Design the moving part of a helium valve; a cryopump's cold head has two. A rocker pushes it up to open it and a spring pulls it shut. Depths are from the top of the bronze valve body.

- Seat: 45° cone, 6 mm across at 5.5 mm depth and 7 mm at 5.0 mm. The mouth above is 10 mm wide.
- Guide: 4 mm bore, 21 to 26.6 mm deep; in one valve a PTFE lip seal follows.
- Spring sleeve: 4.1 mm bore. Its lower face, at 48.8 mm with the valve shut, must be held by a DIN 6799 clip, size 3.2.
- Rocker: its face rests at 53.5 mm. Leave 0.9 mm of lash.
- Lift: 1.2 mm in use, 2 mm at the stop; the top must then stay inside the body.
- Load: 76 N from the spring, plus up to 54 N of gas force when the exhaust opens.
- 72 openings a minute for 8,000 hours, in dry helium.
- 600 a year.

Cone, stem and tip all meet another part 35 million times without grease. The poppet is therefore turned from 31CrMoV9 and nitrided, which hardens all three. Cone and stem are then ground in one holding, because a cone off the stem's axis would touch the seat on one side only.

The head is 7.6 mm across and its 45° face 0.8 mm high. It overlaps the 7 mm seat by 0.3 mm all round, so its own outer edge never touches the bronze. The head's top lies 3 mm down, and still 1 mm down at the 2 mm stop.

The stem is 3.95 mm, for 0.05 mm of play in the guide. It ends at 52.6 mm, which leaves the 0.9 mm of lash, so the valve can close fully.

A groove 0.7 mm wide and 3.2 mm across holds the clip. It is the weakest section, but the spring's 76 N / 8 mm² is only 9.5 MPa. Below it 3.1 mm of full stem meets the rocker. The tip's 0.5 mm chamfer leads it through the lip seal.

CAD program (CadQuery, mm):

```python
"""Valve poppet."""

import cadquery as cq

PLAY = 0.05  # on diameter, in sockets, registers and guides
EDGE = 0.5
CLIP_GROOVE = 3.2
CLIP_ROOM = 0.7
AXIS_Z = 72
CASE_TOP = 160
STEM_D = 4
SPRING_L = 18
SLEEVE_T = 1
CASE_H = CASE_TOP - AXIS_Z
RECESS = 8
CAM_D = 37
ROCKER_H = 8
LASH = 0.9
THROAT = 6
SEAT_FACE = 0.8
VALVE_SEAT = 5.5
VALVE_L = 29
GLAND_WASHER = 0.8
VALVE_CLIP = VALVE_L + GLAND_WASHER + SPRING_L + SLEEVE_T
VALVE_TOP = CASE_H - RECESS
STEM_L = VALVE_TOP - CAM_D / 2 - ROCKER_H - LASH

POPPET_CONE = [(THROAT / 2, -VALVE_SEAT), (THROAT / 2 + SEAT_FACE, SEAT_FACE - VALVE_SEAT)]

head = (
    cq.Workplane("XZ")
    .polyline([
        (0, -VALVE_SEAT),
        *POPPET_CONE,
        (THROAT / 2 + SEAT_FACE, 2.5 - VALVE_SEAT),
        (0, 2.5 - VALVE_SEAT),
    ])
    .close()
    .revolve(360, (0, 0, 0), (0, 1, 0))
)

stem = (
    cq.Workplane("XY", origin=(0, 0, -STEM_L))
    .circle((STEM_D - PLAY) / 2)
    .extrude(STEM_L - VALVE_SEAT)
    .faces("<Z")
    .edges()
    .chamfer(EDGE)
)

groove = (
    cq.Workplane("XY", origin=(0, 0, -VALVE_CLIP - CLIP_ROOM))
    .circle(CLIP_GROOVE)
    .circle(CLIP_GROOVE / 2)
    .extrude(CLIP_ROOM)
)

result = head.union(stem).cut(groove)
```
